- Job: grip a smooth bar when pushed off centre, move it along, and let go when the push ends.
- Datum: the bar's axis, where it passes through the part.
- Bar: steel, 45 HRC, 15 mm high (+0 / −0.043) and 5 mm thick, edges rounded 1.5 mm.
- Push: up to 1,000 N rearward on the front face, from a rounded nose 21.5 mm below the axis at first and 24 mm at the end. The nose travels 6.1 mm; gripping may use up 2 mm of that.
- Fulcrum: a housing rib on the front face, 10 mm above the axis.
- Return: a 19 mm coil spring round the bar presses on the rear face with 23 to 32 N.
- Room: 20 mm wide, ceiling 16.5 mm above the axis, open below as far as the handle's fin, 27.5 mm below the axis.
- Must hold at a friction of 0.12, with dust about.
- Quantity: 300,000 a year.

A tilted plate locks if the push is further off the axis than thickness / (2 × friction). At 4 mm and 0.12 that is 16.7 mm, and the nose gives 21.5 mm. A 6 mm plate would need 25 mm and could slip.

The bite is greatest at the end of the nose's travel: 1,000 × 24 / 4 = 6,000 N. With a 19 mm wide plate, the two legs beside the slot see about 450 MPa in tension and bending. So I use C45 hardened to 50 HRC, which also keeps the biting edges harder than the bar.

The slot is 15.15 × 5.6 mm. It bites at 2 degrees, which uses 1.2 mm of the nose's travel, or about 1.7 mm at the tolerance limits. To hold that, a progressive die pierces the slot, then shaves it to size, and blanks the outline.

The plate runs from 16 mm above the axis to 26.5 mm below, past the nose's lowest contact. Its outer corners are rounded 2 mm.

The part in CadQuery (millimetres):

```python
"""Drive plate. It lies on Z = 0, with its slot about the origin."""

import cadquery as cq

BAR_H = 15
BAR_T = 5
BAR_R = 1.5
SLOT_H, SLOT_W, SLOT_R = BAR_H + 0.15, BAR_T + 0.6, BAR_R  # shaved to size in the die, +0.03 / -0
PLATE_T = 4
PLATE_W = 19
PLATE_FOOT = -26.5
PLATE_R = 2
PLATE_TOP = 16

slot = (
    cq.Workplane("XY")
    .rect(SLOT_W, SLOT_H)
    .extrude(PLATE_T)
    .edges("|Z")
    .fillet(SLOT_R)
)

plate = (
    cq.Workplane("XY")
    .center(0, (PLATE_TOP + PLATE_FOOT) / 2)
    .rect(PLATE_W, PLATE_TOP - PLATE_FOOT)
    .extrude(PLATE_T)
    .edges("|Z")
    .fillet(PLATE_R)
    .cut(slot)
)

result = plate
```
